A sliding tray carries a tool case of 13 kg, full. Design the piece that closes the tray toward the user and keeps the case from sliding off in a bend, at 1 g.

Datum: the piece's front face, its lower edge and its middle. The posts either side are 448 apart, and we want 2.5 mm of gap at each. Behind, at 2 back, lies the tray deck's weld flange, from 14 to 34 up and 419.5 wide. The tray's sides reach 51 up and should not show. The case stands 34 up.

Its two latches, centred 149 either side of the middle, are 20 wide and come through the plane of this piece down to 47 up. The case is lifted straight out. An M6 screw goes through here and the deck's flange, 24 up in the middle, as something to pull by. Quantity: 6,000 a year.

The job is a low fence. At 1 g the case pushes with 13 × 9.81, about 130 N. I make it a flat plate of 2 mm DC01 steel, laser cut with no folds. It is eight times as stiff as 1 mm sheet, so it needs no turned edges. Even with the push at its top edge, 27 mm above the spot welds along the middle of the deck's flange, the bending stress is only 130 × 27 / 295 = 12 MPa.

The plate is 443 mm wide for the gaps and 51 mm high to cover the tray's sides. Two notches, 30 mm wide and 14 mm deep, leave 5 mm either side of each latch and 10 mm below it. Between and beside them the fence keeps its full height.

All corners have a 4 mm radius, as hands pass them daily. A 6.6 mm hole takes the screw. The plate is spot welded to the deck's flange, then powder coated.

The part in OpenSCAD (millimetres):

```openscad
// Tray front.

$fn = 96;

PLATE_T = 2; // the plate's thickness
WIDTH = 1016;
MODULE_W = WIDTH / 2;
FRAME = 30;
BOLT_HOLE = 6.6;
SLIDE_UP = 24;
GAP = 2.5; // round every front
FRONT_W = MODULE_W - 2 * (FRAME + GAP);
TRAY_FRONT_H = 51;
TRAY_R = 4;
NOTCH_W = 30;
NOTCH_H = 14;
LATCH_X = 149;
SIDES = [-1, 1];

// Rounds every corner of a profile, inner ones first, then outer ones.
module rounded(r) {
    offset(r = r) offset(delta = -r)
        offset(r = -r) offset(delta = r)
            children();
}

module outline() {
    difference() {
        translate([-FRONT_W / 2, 0])
            square([FRONT_W, TRAY_FRONT_H]);
        for (s = SIDES)
            translate([s * LATCH_X, TRAY_FRONT_H])
                square([NOTCH_W, 2 * NOTCH_H], center = true); // clears a latch
    }
}

module front() {
    // x across, y up, the profile's normal toward the user
    translate([0, PLATE_T, 0])
        rotate([90, 0, 0])
            linear_extrude(height = PLATE_T)
                difference() {
                    rounded(TRAY_R) outline();
                    translate([0, SLIDE_UP])
                        circle(d = BOLT_HOLE); // for the screw through front and deck
                }
}

front();
```
